A pallet truck's drive wheel is steered through a gear fixed round the top of its gearbox, and 200 of these gears are needed a year. Taking the gearbox's top face as zero, a spigot of 189.96 mm stands 24 mm high and must still enter the bearing ring above by at least 3 mm; six M8 screws on a 217 mm circle pass through bearing and gear into the gearbox. The driving pinion has 18 teeth of module 3 and 20 degrees, stands 162 mm from the axis and covers heights from -2 to 22, and an encoder's gear with the same teeth runs opposite it from 4 to 16. The steering turns 90 degrees each way with up to 800 N m, in a dusty space with little grease.

At 162 mm from a pinion of 27 mm pitch radius, the gear has a pitch radius of 135 mm, so 90 teeth. The peak of 800 N m puts 5.9 kN on them. With a width of 20 mm the root stress is about 5,900 / (20 × 3 × 0.44) = 223 MPa. The same 20 mm leaves 4 mm of spigot for the bearing, and the pinion overlaps by 2 mm on each side.

I take C45, because its teeth can be hardened by induction against wear under poor grease while the body stays tough. The blank is a laser-cut ring, turned, drilled and hobbed. Hardening may move the bore, so the 190 mm bore is ground afterwards. A 3 mm lead at its lower edge helps it over the spigot. Each tooth is 0.15 mm thin for backlash. The six 9 mm holes leave 9 mm of metal to the bore.

The part in build123d (millimetres):

```python
"""Ring gear."""

from math import acos, cos, pi, radians, sin, tan
from build123d import *

CUT = Mode.SUBTRACT
MODULE = 3
RING_TEETH = 90
BACKLASH = 0.15
RING_T = 20
RING_BORE = 190
RING_LEAD = 3
SLEW_OUTER_PCD = 217
WAYS = {"X": (Plane.YZ, Vector(1, 0, 0)), "Y": (Plane.XZ, Vector(0, 1, 0)), "Z": (Plane.XY, Vector(0, 0, 1))}


def outline(*corners):
    """A polygon through corners (u, v) or (u, v, radius)."""
    spans = []
    for k, corner in enumerate(corners):
        here, radius = Vector(corner[:2]), corner[2] if len(corner) > 2 else 0
        back, on = [(Vector(corners[i % len(corners)][:2]) - here).normalized() for i in (k - 1, k + 1)]
        half = acos(max(-1, min(1, back.dot(on)))) / 2
        leg = radius / tan(half)
        spans.append((here + back * leg, here + (back + on).normalized() * (radius / sin(half) - radius) if radius else None, here + on * leg))
    edges = []
    for (start, middle, end), following in zip(spans, spans[1:] + spans[:1]):
        if middle is not None:
            edges.append(Edge.make_three_point_arc(start, middle, end))
        if (following[0] - end).length > 1e-6:
            edges.append(Edge.make_line(end, following[0]))
    return Face(Wire(edges))


def disc(d, at=(0, 0)):
    return Face(Wire.make_circle(d / 2, Plane(origin=at)))


def circle_of(pcd, count, start=0, at=(0, 0)):
    return [(at[0] + pcd / 2 * cos(a), at[1] + pcd / 2 * sin(a)) for a in (radians(start + 360 * k / count) for k in range(count))]


def slab(sketch, axis, a, b, mode=Mode.ADD, on=Location()):
    """Extrudes one or several sketches along an axis, from a to b; on shifts and turns the feature."""
    plane, way = WAYS[axis]
    faces = [on * Location(way * a) * plane.location * face for face in (sketch if isinstance(sketch, list) else [sketch])]
    extrude(faces, amount=b - a, dir=(on * Location(way)).position - on.position, mode=mode)


def holes(d, axis, points, a=-3000, b=3000, on=Location()):
    slab([disc(d, p) for p in points], axis, a, b, CUT, on)


def turned(*profile, mode=Mode.ADD, on=Location()):
    """Revolves corners (radius, z) about Z."""
    revolve(on * Plane.XZ.location * outline(*profile), Axis(on), mode=mode)


def gear_outline(teeth):
    """Involute teeth of 20 degrees, the first on +X."""
    pitch = MODULE * teeth / 2
    base, root, tip = pitch * cos(radians(20)), pitch - 1.25 * MODULE, pitch + MODULE
    involute = lambda r: tan(acos(min(1, base / r))) - acos(min(1, base / r))
    half = lambda r: (pi * MODULE / 2 - BACKLASH) / 2 / pitch + involute(pitch) - involute(r)
    at = lambda r, a: Vector(r * cos(a), r * sin(a))
    radii = [root + (tip - root) * k / 8 for k in range(9)]
    edges = []
    for k in range(teeth):
        a, step = 2 * pi * k / teeth, 2 * pi / teeth
        edges += [Edge.make_spline([at(r, a - half(r)) for r in radii]),
                  Edge.make_three_point_arc(at(tip, a - half(tip)), at(tip, a), at(tip, a + half(tip))),
                  Edge.make_spline([at(r, a + half(r)) for r in reversed(radii)]),
                  Edge.make_three_point_arc(at(root, a + half(root)), at(root, a + step / 2), at(root, a + step - half(root)))]
    return Face(Wire(edges))


with BuildPart() as p:
    slab(gear_outline(RING_TEETH), "Z", 0, RING_T)
    turned((0, 0), (RING_BORE / 2 + RING_LEAD, 0), (RING_BORE / 2, RING_LEAD), (RING_BORE / 2, RING_T), (0, RING_T), mode=CUT)
    holes(9, "Z", circle_of(SLEW_OUTER_PCD, 6, 30))

result = p.part
```
